Two pins carry heater current, 13 A out and back, through a ceramic seal into ultra-high vacuum. Heights run from the ceramic's air face, positive toward vacuum.

- The pin passes a 1.8 mm hole in the ceramic and is brazed at about 835 °C in a collar of 1.65 bore, from 13.2 to 14.8.
- Both ends take size 16 sockets, made for 1.6 mm pins. The air-side socket's mouth is at −1.8 and needs at least 3 mm of pin. The surrounding shell ends at −7, and the pin should stay inside it.
- The vacuum-side socket's mouth is at 22 and its bore ends at 34.5. It needs at least 10 mm of pin. Its holder is only centred once below 33.5, so the pin mustn't reach beyond that.
- Heat lost in each pin: under 0.1 W.
- Bakes to 450 °C.

Yearly need: 600.

Heat in vacuum is hard to shed, so resistance picks the material. In oxygen-free copper, 1.6 mm across and 39 long, the pin has 0.33 mΩ and loses 0.056 W at 13 A. The oxygen-free grade also suits vacuum brazing.

The pin runs from −5.5 to 33.5. That gives the air-side socket 3.7 mm and keeps the tip 1.5 inside the shell. The other socket gets 11.5, with 1 mm left to the bottom of its bore, and its holder is already centred when it meets the tip.

Both ends are full hemispheres of 0.8 radius, which slide into sprung sockets without catching. The ends are alike, so the pin can't be fitted the wrong way up. It is cut from drawn wire at finished diameter, and only the tips are formed, held close in a collet.

The braze leaves the copper soft. With 18.7 mm standing free of the collar, it bends for good at about 1.3 N sideways, so the socket holder has to go on straight.

The part in FreeCAD (millimetres):

```python
"""Power pin. Its air-side tip lies on z = 0, which is height -5.5 from the ceramic's air face; +z is toward vacuum."""

import math

import FreeCAD as App
import Part
from FreeCAD import Vector

PIN_D = 1.6
PIN_L = 39

r = PIN_D / 2
c = r * math.sqrt(0.5)

# Half of the slot profile, on the XZ plane
top = Vector(0, 0, PIN_L)
side_top = Vector(r, 0, PIN_L - r)
side_bottom = Vector(r, 0, r)
bottom = Vector(0, 0, 0)

profile = Part.Wire([
    Part.Arc(top, Vector(c, 0, PIN_L - r + c), side_top).toShape(),
    Part.LineSegment(side_top, side_bottom).toShape(),
    Part.Arc(side_bottom, Vector(c, 0, r - c), bottom).toShape(),
    Part.LineSegment(bottom, top).toShape(),
])

pin = Part.Face(profile).revolve(Vector(0, 0, 0), Vector(0, 0, 1), 360)

result = pin
Part.show(result)
```
